This axle turns with a robot's drive wheel and joins it to a parking brake. Take z along the axis, zero at the middle of the tread, positive outward.

Two ball bearings in a fixed housing carry it: a 6003 (17 × 35 × 10) from z = −42 to −32, which must hold it both ways, and a 6004 (20 × 42 × 12) from −10 to 2. The wheel's hub meets it at z = 11 with a flat boss of 44 mm, a 20 H7 bore 7 deep, and six M4 threads on a 34 mm circle, reached from inboard. The brake's hub sits from −73 to −53, bore 14 with a 5 mm keyway.

Worst loads: 490 N upward at the tread and 290 N sideways at the floor, 85 mm below the axis; 8 N m from the brake. The motor's torque does not pass through it. 100 a year.

The side force governs: 290 N × 85 mm, plus 490 N × 4 mm of overhang, is about 27 N m at the 6004. On the 19.6 mm left in that seat's undercut it is about 36 MPa, before the notch. The brake adds about 15 MPa of shear in the 14 mm tail, before the key seat's notch. Plain steel would carry this; 42CrMo4 gives reserve for knocks at sills that I can't put a number on.

It is turned in one piece, with diameters falling from the flange to the tail, so bearings and brake slide on from inboard. The seats are ground about 0.01 mm over size, because the inner rings turn while the load keeps its direction, and would creep on the axle if they were loose. The 6003 sits between a shoulder and a circlip, the 6004 against a 25 mm collar. A flange of 44 × 4 mm takes the six screws, and a pilot 6 mm long centres the hub. The tail has a key seat 3 mm deep and a circlip groove.

Both ground seats end at shoulders, at z = −32 and z = 2. A grinding wheel can't cut a sharp corner, and what it leaves there could keep a ring off its shoulder, since the 6003's own corner may be rounded by only 0.3 mm. So each seat has an undercut at that end, 2 mm wide and 0.2 mm deep. Its corner radius of 0.4 mm softens the notch, and rises only 0.2 mm above the seat, so it clears the rings.

CAD program (CadQuery, mm):

```python
"""Axle."""

import math
import cadquery as cq

CLEARANCE = {2.5: 2.7, 3: 3.4, 4: 4.5, 5: 5.5, 6: 6.6}
CIRCLIPS = {14: (13.4, 1, 2.1, 3.5), 16: (15.2, 1, 2.2, 3.7), 17: (16.2, 1, 2.3, 3.8), 35: (37, 1.5, 3.4, 5.4)}  # DIN 471 and 472: groove, thickness, width, lugs
CIRCLIP_PLAY = 0.1  # by which a groove is wider than its ring
BOSS_D = 44
BOSS_Z = 11
PILOT_D, PILOT_L, PILOT_PLAY = 20, 6, 0.02  # centres the hub on the axle's flange
AXLE_FLANGE_Z = 7
HUB_PCD = 34
HUB_SCREWS = 6
BEARINGS = {"6003": (17, 35, 10, 22.8, 4.8), "6004": (20, 42, 12, 27, 6)}  # bore, outside, width, inner ring, balls
INNER_BEARING_Z, OUTER_BEARING_Z, BEARING_FIT = -42, -10, 0.01  # the inboard one is fixed both ways; a wave washer loads the other
AXLE_END, AXLE_TAIL_D, AXLE_RELIEF, COLLAR_D = -76, 13.99, 0.1, 25
UNDERCUT_W, UNDERCUT_DEPTH, UNDERCUT_R = 2, 0.2, 0.4  # lets the grinding wheel run out; the radius clears the bearings' own corners
KEY_B, KEY_L, KEY_DEPTH, KEY_Z = 5, 16, 3, -63  # DIN 6885 A
COVER_T = 4
COVER_Z = -22
BRAKE_FLANGE = 7
BRAKE_BORE = 14
BRAKE_HUB_L = 20
ARM_T = 20


def groove(d, flank, toward):
    """Both ends of a circlip's groove along the axis: from the flank that bears, toward what the ring holds."""
    return sorted((flank, flank + toward * (CIRCLIPS[d][1] + CIRCLIP_PLAY)))


def grooved(r, floor_d, ends):
    """The corners of a groove, for a profile that runs along +z."""
    return [(r, ends[0]), (floor_d / 2, ends[0]), (floor_d / 2, ends[1]), (r, ends[1])]


def undercut(r, shoulder):
    """The corners at the end of a ground seat, up to its shoulder, for a profile that runs along +z."""
    floor, start = r - UNDERCUT_DEPTH, shoulder - UNDERCUT_W
    return [(r, start), (floor, start + UNDERCUT_DEPTH), (floor, shoulder)]


INNER_BORE, _, INNER_W = BEARINGS["6003"][:3]
OUTER_BORE, _, OUTER_W = BEARINGS["6004"][:3]
INNER_END, OUTER_END = INNER_BEARING_Z + INNER_W, OUTER_BEARING_Z + OUTER_W
AXLE_TIP = BOSS_Z + PILOT_L
BRAKE_Z = COVER_Z - COVER_T - ARM_T
BRAKE_HUB_Z = BRAKE_Z - BRAKE_FLANGE
TAIL_CLIP_Z = BRAKE_HUB_Z - BRAKE_HUB_L - CIRCLIPS[BRAKE_BORE][1]
AXLE_CLIP_Z = INNER_BEARING_Z - CIRCLIPS[INNER_BORE][1]
TAIL_GROOVE = groove(BRAKE_BORE, TAIL_CLIP_Z, 1)
AXLE_GROOVE = groove(INNER_BORE, AXLE_CLIP_Z, 1)

tail, inner, outer, pilot = AXLE_TAIL_D / 2, (INNER_BORE + BEARING_FIT) / 2, (OUTER_BORE + BEARING_FIT) / 2, (PILOT_D - PILOT_PLAY) / 2
neck, shank = (INNER_BORE - AXLE_RELIEF) / 2, (OUTER_BORE - AXLE_RELIEF) / 2
inner_undercut, outer_undercut = undercut(inner, INNER_END), undercut(outer, OUTER_END)

profile = [
    (0, AXLE_END), (tail - 0.5, AXLE_END), (tail, AXLE_END + 0.5), *grooved(tail, CIRCLIPS[BRAKE_BORE][0], TAIL_GROOVE), (tail, BRAKE_HUB_Z),
    (neck - 0.5, BRAKE_HUB_Z), (neck, BRAKE_HUB_Z + 0.5), *grooved(neck, CIRCLIPS[INNER_BORE][0], AXLE_GROOVE)[:3], (inner, AXLE_GROOVE[1]), *inner_undercut,
    (shank, INNER_END), (shank, OUTER_BEARING_Z - 2), (outer, OUTER_BEARING_Z - 1), *outer_undercut, (COLLAR_D / 2, OUTER_END), (COLLAR_D / 2, AXLE_FLANGE_Z),
    (BOSS_D / 2, AXLE_FLANGE_Z), (BOSS_D / 2, BOSS_Z), (pilot, BOSS_Z), (pilot, AXLE_TIP - 0.5), (pilot - 0.5, AXLE_TIP), (0, AXLE_TIP),
]
undercut_corners = [inner_undercut[-1], outer_undercut[-1]]

axle = (
    cq.Workplane("XZ")
    .polyline(profile)
    .close()
    .revolve(360, (0, 0, 0), (0, 1, 0))
    .edges("%CIRCLE")
    .filter(lambda e: any(math.hypot(e.radius() - r, e.Center().z - z) < 1e-3 for r, z in undercut_corners))
    .fillet(UNDERCUT_R)
)

hub_holes = cq.Workplane("XY").polarArray(HUB_PCD / 2, 0, 360, HUB_SCREWS).circle(CLEARANCE[4] / 2).extrude(BOSS_Z)

key_seat = (
    cq.Workplane(cq.Plane(origin=(BRAKE_BORE / 2 - KEY_DEPTH, 0, KEY_Z), xDir=(0, 0, 1), normal=(1, 0, 0)))
    .slot2D(KEY_L, KEY_B)
    .extrude(KEY_B)
)

result = axle.cut(hub_holes).cut(key_seat)
```
